Under two of a drone's rotors hangs a spray lance, and this part holds it on the motor's fixed hollow spindle. Datum: the spindle's shoulder; z downward.

The spindle's end is 11 mm long, with a 16 mm bore: at the shoulder a relief 3.15 mm long and 19.8 mm across, then an M22 × 1.5 thread. An 8 mm hose and a cable come down through it and continue into the lance. A rubber bush for a 16 mm bore, 8 mm long, grips them at the part's lower end. The lance's stem is a split tube, 31 mm outside and 26 mm inside, which closes round this part. Its top edge lies at z 46, and an inner rib between z 54 and 58, 3.84 mm wide at the tube's wall, 3.7 mm at its inner edge and 23.4 mm across inside, must carry the weight.

A plate spins 1 mm above the shoulder. Bolt heads on it sweep outside 35 mm radius, down to z 6.

The lance weighs about 0.5 kg; allow 25 N sideways, 200 mm below the shoulder. Pesticides. 40,000 a year.

Everything here but two flats is round and shares one axis, so I turn it from 6061 bar, mill the flats and anodise it against the chemicals.

The head is 40 mm across. It seats firmly on the spindle's shoulder and still leaves 15 mm to the sweeping bolt heads. Smooth all round, it would give a spanner no hold to tighten it, so it has two milled flats, 36 mm across, from z 12 to 30. There the spanner stays 6 mm below the bolt heads. The thread is 13 mm deep for the spindle's 11 mm, so the shoulder seats before the thread runs out. Threadlocker keeps the rotor's shaking from undoing it. Past the thread, a 20.5 mm pocket 6 mm long gives the tool its run-out; then the bore drops to 16 mm, like the spindle's.

From z 46 a spigot 26 mm across and 20 mm long fills the lance's stem. A groove 23 mm across at z 54 to 58 takes the stem's rib, so the lance hangs on a positive shoulder and not on clamping friction.

The sideways load gives at most 25 × 0.2 = 5 N m. At the groove, with a section modulus of 915 mm³, that is under 6 MPa. The head narrows toward the stem.

The part in CadQuery (millimetres):

```python
"""Lance nut."""

import cadquery as cq

SPINDLE_BORE = 16
THREAD_D = 22
THREAD_PITCH = 1.5
NUT_D, NUT_L, NUT_SPIGOT, NUT_SPIGOT_L, NUT_GROOVE = 40, 46, 26, 20, (23, 8, 4)
NUT_FLATS = (36, 12, 30)  # across, and where they start and end

CAP_THREAD = 13
NUT_BORE = 19

r, spigot, core, end = NUT_D / 2, NUT_SPIGOT / 2, (THREAD_D - THREAD_PITCH) / 2, NUT_L + NUT_SPIGOT_L
nut = (
    cq.Workplane("XZ")
    .polyline([
        (THREAD_D / 2, 0), (r - 1, 0), (r, 1), (r, NUT_L - 14), (r - 3, NUT_L), (spigot, NUT_L),
        (spigot, end - 0.5), (spigot - 0.5, end), (SPINDLE_BORE / 2, end),
        (SPINDLE_BORE / 2, NUT_BORE), (core, NUT_BORE), (core, CAP_THREAD), (THREAD_D / 2, CAP_THREAD),
    ])
    .close()
    .revolve(360, (0, 0, 0), (0, 1, 0))
)

groove_d, groove_z, groove_w = NUT_GROOVE
groove = (
    cq.Workplane("XY", origin=(0, 0, NUT_L + groove_z))
    .circle(30 / 2)
    .circle(groove_d / 2)
    .extrude(groove_w)
)

across, z0, z1 = NUT_FLATS
flats = (  # flats for a spanner
    cq.Workplane("XY", origin=(0, 0, z0))
    .pushPoints([(0, side * (across / 2 + 5)) for side in (-1, 1)])
    .rect(NUT_D, 10)
    .extrude(z1 - z0)
)

result = nut.cut(groove).cut(flats)
```
